A belt drive on the flat side of a robot's forearm needs a cover against coolant, chips and fingers; measured from the wrist pulley's axis, x toward the tool and z up, the seat runs from x = −315 to 51, its upper edge at z = 74 falling from x = −120 to 45, and its lower edge at −43 falling from x = −80 to −55. Inside turn the wrist pulley, 25 mm in radius with its belt, and a motor pulley of 17.4 mm at (−169, 45), which slides 3 mm each way on a plate of 80 x 46 mm; nothing stands more than 21 mm off the seat. M4 threads, 7 mm deep, lie at (−302, −30), (−302, 60), (−190, −31), (−54, −36) and (−62, 51), and 40 covers are needed a year.

Forty a year would not pay for a mould, so the cover is printed in PA12 powder and painted. That also allows a closed shell with posts inside, without draft.

Its outline stays about 1 mm inside the seat's edge all round. The shell is 24 mm high with a 2 mm wall, which leaves 1 mm above the shaft ends at 21 mm. A lower cover would rub; a higher one would widen the forearm for nothing. The shoulder is rounded by 5 mm, so coolant runs off. Liquid gasket under the rim and the posts' feet keeps it from creeping in along the seat or down the screw holes.

Five posts of 12 mm diameter carry the screws' pull straight down to the seat, and the thin crown is not bent. The heads are sunk, with 14 mm of post under them: an M4 x 20 screw then reaches 6 mm into the 7 mm thread, and does not bottom.

The model, in CadQuery:

```python
"""Near belt cover. The wrist pulley's axis lies at x = 640, z = 0; the seat is the plane y = -76, and the cover stands off it toward -y."""

import math
import cadquery as cq

CLEAR = {3: 3.4, 4: 4.5, 5: 5.5, 6: 6.6, 8: 9, 10: 11, 16: 18}
HEAD_ROOM = {3: 6.5, 4: 8, 5: 10, 6: 11, 8: 14, 10: 18}

FOREARM = 640
FORE_SIDE = 76
FORE_COVER_Y = 100
FORE_COVER = [(326, -42, 12), (560, -42, 200), (FOREARM + 50, -54, 50), (FOREARM + 50, 44, 46), (520, 73, 150), (326, 73, 12)]
FORE_COVER_SCREWS = [(338, -30), (338, 60), (450, -31), (586, -36), (578, 51)]


def outline(corners, at, by=0):
    """A wire at the distance at toward -y, from counterclockwise corners (x, z, radius), moved inward."""
    arcs = []
    for a, b, c in zip(corners[-1:] + corners[:-1], corners, corners[1:] + corners[:1]):
        first = cq.Vector(b[0] - a[0], b[1] - a[1]).normalized()
        second = cq.Vector(c[0] - b[0], c[1] - b[1]).normalized()
        n1, n2 = cq.Vector(-first.y, first.x), cq.Vector(-second.y, second.x)
        r = math.copysign(b[2], first.cross(second).z)
        centre = cq.Vector(b[0], b[1]) + (n1 + n2) * (r / (1 + first.dot(second)))
        arcs.append([centre - n * (r - by) for n in (n1, (n1 + n2).normalized(), n2)])
    wire = cq.Workplane("XZ").workplane(offset=at).moveTo(arcs[-1][2].x, arcs[-1][2].y)
    for start, middle, end in arcs:
        wire = wire.lineTo(start.x, start.y).threePointArc((middle.x, middle.y), (end.x, end.y))
    return wire.close().val()


BELT_COVER_SEAT = 14


def crowned(corners, rim, top, edge, wall=0):
    """A cover's body across y: upright from its rim, with a rounded shoulder; with wall, the room inside it."""
    levels = [(rim - bool(wall), wall)]
    for k in range(4):
        a = k * math.pi / 6
        levels.append((top - wall - (edge - wall) * (1 - math.sin(a)), wall + (edge - wall) * (1 - math.cos(a))))
    return cq.Workplane(obj=cq.Solid.makeLoft([outline(corners, at, by) for at, by in levels], True))


# Posts from the crown to the rim, and the counterbored holes in them
posts = (
    cq.Workplane("XZ", origin=(0, -FORE_SIDE, 0))
    .pushPoints(FORE_COVER_SCREWS)
    .circle((HEAD_ROOM[4] + 4) / 2)
    .extrude(FORE_COVER_Y - 2 - FORE_SIDE)
)

result = (
    crowned(FORE_COVER, FORE_SIDE, FORE_COVER_Y, 5)
    .cut(crowned(FORE_COVER, FORE_SIDE, FORE_COVER_Y, 5, 2))
    .union(posts)
    .copyWorkplane(cq.Workplane("XZ", origin=(0, -FORE_COVER_Y, 0)))
    .pushPoints(FORE_COVER_SCREWS)
    .cboreHole(CLEAR[4], HEAD_ROOM[4], FORE_COVER_Y - FORE_SIDE - BELT_COVER_SEAT)
)
```
